- Holds down the inner ring of the crossed roller bearing on which a wafer chuck turns.
- Datum: the bearing's axis, with z 0 at its upper face.
- Inner ring: 60 to 65.1 across. The outer ring begins at 65.2, swings 5° each way and must stay free.
- Base inside the bearing: its top is at z -0.3, with three M3 threads evenly spaced on a 50 circle.
- A motor stator, 40 across and bonded into the base, reaches z 0. It may carry no clamping force.
- The turning hub passes overhead at z 3; its wall is 70 across.
- Load: the chuck, about 1.3 kg, stops at 1 g, which is 13 N sideways, 18 above the bearing's middle.
- Dry clean room; 60 a year.

The clamp has to press on the inner ring alone, in a space 3 high. A flat ring does it, laser cut from 304 sheet, then drilled and countersunk. Steel is nearly three times as stiff as aluminium at the same height.

- **Outside 64:** it covers 2 of the inner ring all round and ends 0.6 short of the moving outer ring.
- **Bore 41:** 0.5 clear of the stator all round, so the bonded joint isn't loaded.
- **Thickness 2.66:** this leaves 0.34 under the hub. Raised screw heads would hit it, so the three M3 heads are sunk flush, with 1 mm of metal left under each cone.

The base lies 0.3 lower than the bearing, so the force goes into the ring. Because the screws pull across that gap, they are set to only 0.4 N m. That still gives about 3 × 0.4 / (0.2 × 0.003) = 2,000 N, against a load of 13 N.

The model, in OpenSCAD:

```openscad
// Theta clamp. Holds the bearing's inner ring down, clear of the bonded stator; its screws are set to 0.4 N m with thread locker.

$fn = 192;
eps = 0.01;

function circle_of(radius, count, start = 0) =
    [for (k = [0 : count - 1])
        let (angle = start + 360 * k / count)
        radius * [cos(angle), sin(angle)]];

SCREW = 3;
CLEAR = 3.4;
SUNK_HEAD = 2.24;
THETA_BEARING = [60, 76, 8];
THETA_CLAMP_T = 2.66;
THETA_CLAMP_SCREWS = circle_of(25, 3);
THETA_STATOR = [25, 40, 8];


// Clearance holes through a plate of thickness t, countersunk from its top.
module countersinks(thread, t, at) {
    top = SUNK_HEAD * thread / 2;
    bottom = CLEAR / 2;
    for (point = at)
        translate(point) {
            translate([0, 0, -eps])
                cylinder(h = t + 2 * eps, r = bottom);
            translate([0, 0, t - (top - bottom) - eps])
                cylinder(h = top - bottom + 2 * eps, r1 = bottom - eps, r2 = top + eps);
        }
}


module make_sleeve(bore, outside, length) {
    difference() {
        cylinder(h = length, d = outside);
        translate([0, 0, -eps])
            cylinder(h = length + 2 * eps, d = bore);
    }
}


module clamp() {
    difference() {
        make_sleeve(THETA_STATOR[1] + 1, THETA_BEARING[0] + 4, THETA_CLAMP_T);
        countersinks(SCREW, THETA_CLAMP_T, THETA_CLAMP_SCREWS);
    }
}

clamp();
```
